One turn of this shaft makes a tool changer's arm swing, extend and return. Places count along it from the middle of the globoidal cam.

- Globoidal cam: hub from −30 to 30. Face cam: hub from −88 to −30, with a Ø60 recess before −88. Both have Ø45 bores and 14 mm keyways, and must stay timed to each other.
- An M45 × 1.5 lock nut, 10 mm wide, clamps both hubs from 30 on.
- Taper bearings 35 × 62 × 18 at −157 to −139 and 44 to 62, each with a 0.3 mm sealing ring on its inner side.
- Lip seal for Ø20 at 75 to 82. Sprocket with Ø20 bore at 85 to 107, its set screw at 101.
- A gear on the face cam brings in 138 N m at 34 rpm.
- Thrust from the arm's rollers: 73 N m / 0.0495 m = 1.5 kN, either way.
- Oil splash inside; 600 a year.

Everything between the bearings has to stay tight against 1.5 kN of thrust in both directions. The two cam hubs therefore sit end to end on one Ø44.99 seat, clamped by the lock nut against a Ø56 collar. The collar fits into the face cam's Ø60 recess.

A single keyway, 110 mm long, takes one key for both cams, so their timing does not depend on two separate cuts. In the globoidal cam's hub the key bears on 50 mm of straight wall, 4.4 mm deep: 138 / 0.0225 = 6.1 kN, or 28 MPa.

From the collar towards the sprocket the diameters fall from 45 to 35 and 20 mm, and each part slides over the steps beyond its own. A 1 mm deep flat at the end takes the sprocket's set screw.

The shaft is turned from tempered 42CrMo4 bar. The seats for bearings and cams and the seal's track are ground. In a plain corner the wheel leaves a radius, which would hold the sealing rings and the face cam off their shoulders. At −138.7, −88 and 43.7 the seat therefore has a groove 2 mm wide and 0.3 mm deep beside its shoulder.

The model, in OpenSCAD:

```openscad
// Camshaft. z runs from the middle of the globoidal cam towards the sprocket.
// The places named Y count the same way, and that middle lies at ARM_Y.

$fn = 96;
eps = 0.01;

K5 = 0.012;
POT_R = 310;
HINGE_R = 287;
HINGE_Y = 119;
TILTED_Y = HINGE_Y + POT_R - HINGE_R;
REACH = 270;
ARM_Y = TILTED_Y + REACH;
CASE_Y0 = 245;
CASE_Y1 = 472;
LID_T = 12;
LID_Y = CASE_Y1 + LID_T;
CAM_W = 60;
FACE_CAM_Y0 = 324;
// a camshaft bearing lies between these depths under the face of case or lid
CAP_SPIGOT = 28;
CAP_SEAT = 10;
GREASE_RING = 0.3;
CHAIN_Y = 503;

// A shaft from z = start through steps of [diameter, z where it ends], both ends chamfered.
module stepped(start, steps, lead = 0.5) {
    n = len(steps);
    first = steps[0][0] / 2;
    last = steps[n - 1][0] / 2;
    end = steps[n - 1][1];
    rotate_extrude()
        polygon([
            [0, start], [first - lead, start], [first, start + lead],
            for (i = [0 : n - 2]) each [
                [steps[i][0] / 2, steps[i][1]],
                [steps[i + 1][0] / 2, steps[i][1]]
            ],
            [last, end - lead], [last - lead, end], [0, end]
        ]);
}

// A clip groove or a thread's relief in a shaft.
module neck(root, z0, z1) {
    rotate_extrude()
        translate([root / 2, z0])
            square([3, z1 - z0]);
}

// A round-ended keyway on the +x side of a shaft.
module key_seat(width, floor, z0, z1) {
    hull()
        for (z = [z0 + width / 2, z1 - width / 2])
            translate([floor, 0, z])
                rotate([0, 90, 0])
                    cylinder(d = width, h = 20);
}

CAM_KEY = [14, 17, FACE_CAM_Y0 + 5 - ARM_Y, FACE_CAM_Y0 + 115 - ARM_Y];  // width, floor, z0, z1
CAM_RELIEF = [42.7, CAM_W / 2 - 1.5, CAM_W / 2 + 1.5];  // root, z0, z1
CAM_BORE = 45;
SPROCKET_FLAT = [9, CHAIN_Y + 3 - ARM_Y];  // x, z0
CAM_JOURNAL = 35 + K5;
CAM_SEAT = CAM_BORE - 0.01;
SEAL_TRACK = 19.99;
// a groove beside each ground seat's shoulder, where the wheel runs out
UNDERCUT_W = 2;
UNDERCUT_DEPTH = 0.3;

shoulder = CAP_SPIGOT + GREASE_RING;
// seats for two 32007, KM 9 thread
steps = [
    [CAM_JOURNAL, CASE_Y0 + shoulder - ARM_Y - UNDERCUT_W],
    [CAM_JOURNAL - 2 * UNDERCUT_DEPTH, CASE_Y0 + shoulder - ARM_Y],
    [42, FACE_CAM_Y0 - 10 - ARM_Y],
    [56, FACE_CAM_Y0 - ARM_Y],
    [CAM_SEAT - 2 * UNDERCUT_DEPTH, FACE_CAM_Y0 - ARM_Y + UNDERCUT_W],
    [CAM_SEAT, CAM_W / 2],
    [CAM_BORE, LID_Y - shoulder - ARM_Y],
    [CAM_JOURNAL - 2 * UNDERCUT_DEPTH, LID_Y - shoulder - ARM_Y + UNDERCUT_W],
    [CAM_JOURNAL, LID_Y - CAP_SEAT - ARM_Y],
    [SEAL_TRACK, CHAIN_Y + 17 - ARM_Y]
];

difference() {
    stepped(CASE_Y0 + CAP_SEAT - ARM_Y, steps, 1);
    neck(CAM_RELIEF[0], CAM_RELIEF[1], CAM_RELIEF[2]);
    key_seat(CAM_KEY[0], CAM_KEY[1], CAM_KEY[2], CAM_KEY[3]);  // keyed shaft 45
    translate([SPROCKET_FLAT[0], -10 - eps, SPROCKET_FLAT[1]])
        cube([3, 20 + 2 * eps, 200 - SPROCKET_FLAT[1]]);
}
```
